This panel closes the back of a benchtop water bath's cabinet and carries the mains entry. It must come off for service with the tank in place.

Datum: cabinet centreline and underside; x to the right seen from the front, z up.
- Cabinet: 280 mm wide. Its rear flanges lie in one plane, with M4 threads at x ±131, z 125 and 275, and at x -45 and 85, z 13.
- Deck: underside at z 317. Its edge hangs down to z 310, with its inner face 1.5 mm behind the flange plane. Spills must run off outside the panel.
- Breaker: collar 21 x 29 mm at x 20, z 65, upright, with M4 threads 26 mm above and below. Switching presses with 13 N.
- Cord gland: M16 at x -35, z 45.
- A gutter at z 103, from x -50 to 50, will be welded inside to shield both.

Warm air must get out, fingers must not get in, and the panel needs its own M4 earth stud. Yearly quantity: 300.

The cabinet's flanges already give a flat seat with six threads, so the panel needs no folds. It is laser-cut from 1 mm DC01 steel and powder-coated, with bare metal kept at the earth stud.

It measures 278 x 315 mm, 1 mm inside the cabinet's edge on each side. The top reaches 5 mm up behind the deck's hanging edge, so spills drip off outside. The sheet leaves 0.5 mm to that edge and 2 mm under the deck. To remove it, the panel is unscrewed, lowered and drawn back.

The breaker's window is 22 x 30 mm, 0.5 mm clear all round its collar. The gland has a 16.3 mm hole, and the earth stud is pressed into a 4 mm one beside it.

Warm air leaves through 21 upright slots, 28 x 3 mm, which are too narrow for a finger. They sit at z 201 to 229, well above the gutter, so drops that get in over the breaker or gland land on it.

The model, in build123d:

```python
"""Rear panel."""

from build123d import *

T = 1
PLATE = 3
CLEAR = 4.5
WIDTH = 280
FOOT_H = 20
DECK_Z = 338
WALL_H = DECK_Z - T - FOOT_H
POST_X = 131
POST_HEIGHTS = (125, 275)
POSTS = [(x, z) for x in (-POST_X, POST_X) for z in POST_HEIGHTS]
SILL_SCREWS, SILL_H = (-45, 85), 13
BREAKER_X = 20
BREAKER_H = 65
BREAKER_PITCH = 52
GLAND_X = -35
GLAND_H = 45
REAR_EARTH = (-75, 45)
SLOT_W, SLOT_L, SLOT_PITCH, SLOT_ROW, SLOTS = 3, 28, 10, 34, 21


def bore(plane, points, d, depth=PLATE):
    """Cuts round holes to that depth on both sides of the plane."""
    with Locations(plane), Locations(*points):
        Cylinder(d / 2, 2 * depth, mode=Mode.SUBTRACT)


def row(count, pitch):
    return [(i - (count - 1) / 2) * pitch for i in range(count)]


REAR_SCREWS = POSTS + [(x, SILL_H) for x in SILL_SCREWS]

with BuildPart() as panel:  # reaches up behind the deck's lip, so that spills run off outside
    with BuildSketch(Plane.XZ):
        Rectangle(WIDTH - 2 * T, WALL_H - 2 * T, align=(Align.CENTER, Align.MIN))
        with Locations((BREAKER_X, BREAKER_H)):
            Rectangle(22, 30, mode=Mode.SUBTRACT)
        with Locations((0, 215)), GridLocations(SLOT_PITCH, SLOT_ROW, SLOTS, 1):
            SlotOverall(SLOT_L, SLOT_W, rotation=90, mode=Mode.SUBTRACT)
    extrude(amount=T)
    bore(Plane.XZ, REAR_SCREWS + [(BREAKER_X, BREAKER_H + z) for z in row(2, BREAKER_PITCH)], CLEAR)
    bore(Plane.XZ, [(GLAND_X, GLAND_H)], 16.3)
    bore(Plane.XZ, [REAR_EARTH], 4)

result = panel.part
```
